Shank cuffs on a gait trainer hang on a bent rod, which a therapist slides fore and aft. Needed: the holder that keeps the rod on the shank, 400 a year.

Datum: the axis of the rod's straight leg, running fore and aft. Up and down are those of the right leg; on the left the holder is turned over.
- The rod is 10 mm across, with two flats, above and below, 8 mm apart. The flats are 90.2 mm long, and the rod must slide 50 mm, stop at both ends and never turn.
- A flat base piece, 40 mm long, closes the holder toward the shank. Its face is 5.05 mm from the datum, and the shank's is 13.65 mm.
- Two M5 × 25 screws go through holder and base into the shank's 6 mm deep threads: one 10 mm forward and 11 mm down, the other 10 mm back and 11 mm up.
- The cuff pulls with 260 N fore and aft, up to 176 mm inboard of the rod.
- The depth must be locked from below.

A slot does the keying. It is 8.05 mm wide, so it fits the flats but not the round rod, and the rod can neither turn nor slide past the ends of its flats. The block is 40 mm long, which leaves the wanted 50 mm of the 90.2 mm flats with 0.1 mm to spare at each end.

The block is milled from 6061 bar, with the slot cut 10.1 mm deep from the open side that the base then closes. A closed hole with two flats, however it was cut, would never go onto the rod, which is 10 mm round beyond both ends of its flats.

The pull twists the rod in the slot by 260 × 176 = 46 N m, which the 40 mm length turns into about 1.7 kN at each end. The M5 screw nearer the end that lifts sees about as much.

Height is 36 mm, enough for the screws beside the slot. Their heads sink 7.5 mm, which leaves 5.5 mm of thread in the shank. An M6 set screw from below locks the depth.

The part in build123d (millimetres):

```python
"""Cuff block: x points forward, y up and z away from the shank; the origin lies on the rod's axis, midway along the block."""

import math
from build123d import *

PLATE_Z = {"hip": (32, 42), "knee": (18.1, 26.1)}
BAR = 40
SHANK_W = 35
CUFF_ROD_D = 10
CUFF_FLATS = 8
CUFF_SLOT = (CUFF_FLATS + 0.05, CUFF_ROD_D + 0.1)  # width and depth
CUFF_ROD_Z = PLATE_Z["knee"][1] + CUFF_SLOT[1] / 2
CUFF_SET_X = {"thigh": -33, "shank": -12}
CUFF_BLOCK_H, CUFF_BLOCK_T, CUFF_BLOCK_SINK = 36, 27, 7.5  # with its base, which shuts the slot
CUFF_BLOCK_SCREWS = [(10, -11), (-10, 11)]
CLEAR = {3: 3.4, 4: 4.5, 5: 5.5, 6: 6.6, 8: 9, 10: 11, 14: 14.5}
COUNTERBORE = {4: 8, 5: 9.5, 6: 11, 8: 14, 10: 17.5}
HEAD_DEPTH = {4: 4.2, 5: 5.5, 6: 6.5, 8: 9, 10: 10}
DOWN = (Align.CENTER, Align.CENTER, Align.MAX)
Y = Vector(0, 1, 0)
Z = Vector(0, 0, 1)


def spots(way, *points):
    """Places on a face, each with its z pointing out of the work."""
    return [Location(Plane(point, z_dir=way)) for point in points]


def outline(corners, inset=0):
    """A face inside corners (x, y, radius), taken anticlockwise; inset moves a fully rounded outline inward."""
    turns = []
    for before, (x, y, radius), after in zip(corners[-1:] + corners[:-1], corners, corners[1:] + corners[:1]):
        here = Vector(x, y)
        a, b = (here - Vector(*before[:2])).normalized(), (Vector(*after[:2]) - here).normalized()
        run = radius * math.tan(math.radians(a.get_angle(b)) / 2)
        turns.append((here - a * run + Z.cross(a) * inset, a, here + b * run + Z.cross(b) * inset, radius))
    edges = []
    for (start, way, end, radius), (following, *_) in zip(turns, turns[1:] + turns[:1]):
        if radius:
            edges.append(Edge.make_tangent_arc(start, way, end))
        edges.append(Edge.make_line(end, following))
    return Face(Wire(edges))


def rectangle(x0, x1, y0, y1, *radii):
    """Corners of a rectangle, from the lower left; one radius for all or one for each."""
    radii = (radii or (0,)) * 4
    return [(x0, y0, radii[0]), (x1, y0, radii[1]), (x1, y1, radii[2]), (x0, y1, radii[3])]


def slab(corners, start, end, plane=Plane.XY, mode=Mode.ADD):
    extrude(plane.offset(start) * outline(corners), amount=end - start, dir=plane.z_dir, mode=mode)


def drill(places, d, depth):
    with Locations(*places):
        Cylinder(d / 2, depth, align=DOWN, mode=Mode.SUBTRACT)


def counterbore(places, d, through, depth=None):
    drill(places, CLEAR[d], through)
    drill(places, COUNTERBORE[d], depth or HEAD_DEPTH[d])


CUFF_BLOCK_Z, CUFF_SLOT_Z = SHANK_W / 2 - CUFF_ROD_Z, -CUFF_SLOT[1] / 2


def rod_slot(kind, rear, front, side):
    """The slot that straddles a rod's flats, and the thread of the set screw that locks its depth."""
    slab(rectangle(rear, front, -CUFF_SLOT[0] / 2, CUFF_SLOT[0] / 2), CUFF_SLOT_Z, -CUFF_SLOT_Z, mode=Mode.SUBTRACT)
    drill(spots(-Y, (CUFF_SET_X[kind], -side, 0)), 6, side)


CUFF_BLOCK = rectangle(-BAR / 2, BAR / 2, -CUFF_BLOCK_H / 2, CUFF_BLOCK_H / 2, 3)

top = CUFF_BLOCK_Z + CUFF_BLOCK_T
with BuildPart() as part:
    slab(CUFF_BLOCK, CUFF_SLOT_Z, top)
    rod_slot("shank", -BAR / 2, BAR / 2, CUFF_BLOCK_H / 2)
    counterbore(spots(Z, *[(a, b, top) for a, b in CUFF_BLOCK_SCREWS]), 5, CUFF_BLOCK_T, CUFF_BLOCK_SINK)

result = part.part
```
